- Carries a motor's turning through a robot's hollow forearm to a mitre gear in the wrist.
- Datum: the shaft's motor end.
- 0 to 13.5 mm: splined coupling, 18 teeth, module 0.5, pressure angle 25°, flank-centred. The shaft slides in blind at assembly.
- 16 to 446 mm: inside another turning shaft with an 11 mm bore.
- 448 to 452 mm: lip seal for 10 mm.
- 452 to 457 mm: ball bearing, bore 10.
- 481 to 502 mm: mitre gear, bore 10, held by a 3 mm cross pin at 488.5.
- 545 to 557 mm: needle bearing for a 10 mm shaft, without an inner ring; the end floats in it.
- 1.5 N m at peak, both ways, up to 5,250 rpm. Oil from the seal onward.
- 200 a year.

Whirling decides this shaft, not strength. Over the 447 mm between coupling and ball bearing, a steel bar of 9.85 mm whirls at about 6,000 rpm if both ends are free to tilt. The two bearings at the wrist hold that end nearly straight, which raises it toward 9,000. So I fill the 11 mm bore as far as is safe: 9.85 mm leaves almost 0.6 mm all round.

The shaft is 557 mm of C45 bar, sawn, necked, splined, cross drilled, hardened and ground. From 444 mm on it measures 10.005 for seal, bearing and gear. The thinner part before it lets them pass without scraping. The last 16 mm are ground to 9.995, since the needles run directly on the steel and need play.

The spline has a tapered lead-in to find its coupling. Behind it a 7.6 mm neck lets the hob run out; at 1.5 N m it sees 17 N/mm² in shear.

The part in FreeCAD (millimetres):

```python
"""Shaft 6."""

import math
import FreeCAD as App
import Part
from FreeCAD import Vector


def polar(radius, angle):
    return Vector(radius * math.cos(math.radians(angle)), radius * math.sin(math.radians(angle)), 0)


PLAY = 0.05  # off a pilot or shaft that slips into an H7 seat
PIN_PRESS = 0.02
LEAD_IN = 0.5
WRIST_MOTOR_REACH = 22
NK10_WIDTH = 12
ARM_FRONT = 160
CHAMBER_END = 728
BEVEL_6_AT = 700
END_BEARING = CHAMBER_END + 0.5  # of needles, in which the end of shaft 6 floats; pressed in with retaining compound
SPLINE_MODULE = 0.5
SPLINE_ANGLE = 25
SPLINE_PLAY = 0.01
SPLINE_TEETH = 18
SPLINE_LONG = 15
SPLINE_LEAD = 1.2
END_FLOAT = 1.5
SPLINE_NECK = 6.5  # for the hob to run out
SHAFT_D = 10
PIN_D = 3
JOURNAL, PIN_SEAT = SHAFT_D + 0.005, PIN_D - PIN_PRESS  # k5; gears and pulleys are pushed on and pinned
NEEDLE_TRACK, NEEDLE_TRACK_LONG = SHAFT_D - 0.005, NK10_WIDTH + 4  # h5, which leaves the pressed-in needle bearing 0.018 of play
MITRE_PIN = 28
SHAFT_6_START, SHAFT_6_END = ARM_FRONT + WRIST_MOTOR_REACH + END_FLOAT, END_BEARING + NK10_WIDTH
SHAFT_6 = (SHAFT_6_END - SHAFT_6_START, [BEVEL_6_AT - MITRE_PIN - SHAFT_6_START], 444)  # it whirls at about 9,000 rpm, and runs at 5,250


def half_tooth(module, count, pressure, backlash, r):
    """Half the angle that an involute tooth covers at a radius."""
    pitch, pressure = module * count / 2, math.radians(pressure)
    a = math.acos(min(pitch * math.cos(pressure) / r, 1))
    return math.degrees((math.pi / 2 * module - backlash) / 2 / pitch + math.tan(pressure) - pressure - math.tan(a) + a)


def spline_corners(count, play=0):
    """The section of a splined bore with a gap on +x, or with play that of its shaft."""
    radii = [SPLINE_MODULE * (count / 2 + k) for k in (-1.25, 0, 1.1)]
    flank = [(r, half_tooth(SPLINE_MODULE, count, SPLINE_ANGLE, play, r)) for r in radii]
    return [polar(r, 360 * k / count + s * a) for k in range(count) for s in (-1, 1) for r, a in flank[::-s]]


def spline_tips(count):
    """A little under the shaft's size, so that bearings and seals pass."""
    return SPLINE_MODULE * (count + 2) - 3 * PLAY


def spline_outline(count, long, shank):
    """Corners (radius, distance from the tip) of a spline with its lead-in, and of the neck behind it."""
    tips, floor, neck = spline_tips(count) / 2, SPLINE_MODULE * (count / 2 - 1.4), long + SPLINE_NECK
    return [(floor, 0), (tips, SPLINE_LEAD), (tips, long - SPLINE_LEAD), (floor, long), (floor, neck),
            (shank / 2, neck + max(SPLINE_LEAD, shank / 2 - floor))]


length, pins, journal = SHAFT_6
shank = spline_tips(SPLINE_TEETH)
track = length - NEEDLE_TRACK_LONG
profile = [
    (0, 0),
    *spline_outline(SPLINE_TEETH, SPLINE_LONG, shank),
    (shank / 2, journal),
    (JOURNAL / 2, journal),
    (JOURNAL / 2, track),
    (NEEDLE_TRACK / 2, track),
    (NEEDLE_TRACK / 2, length - LEAD_IN + (JOURNAL - NEEDLE_TRACK) / 2),
    (JOURNAL / 2 - LEAD_IN, length),
    (0, length),
]
# the seam at +y falls in a gap of the spline
points = [Vector(0, r, z) for r, z in profile]
bar = Part.Face(Part.makePolygon(points + points[:1])).revolve(Vector(0, 0, 0), Vector(0, 0, 1), 360)

corners = spline_corners(SPLINE_TEETH, SPLINE_PLAY)
teeth = Part.Face(Part.makePolygon(corners + corners[:1])).extrude(Vector(0, 0, SPLINE_LONG))
gaps = Part.makeCylinder(shank / 2 + 1, SPLINE_LONG).cut(teeth)
bar = bar.cut(gaps)

for z in pins:
    bar = bar.cut(Part.makeCylinder(PIN_SEAT / 2, 24, Vector(-12, 0, z), Vector(1, 0, 0)))

result = bar.removeSplitter()
Part.show(result)
```
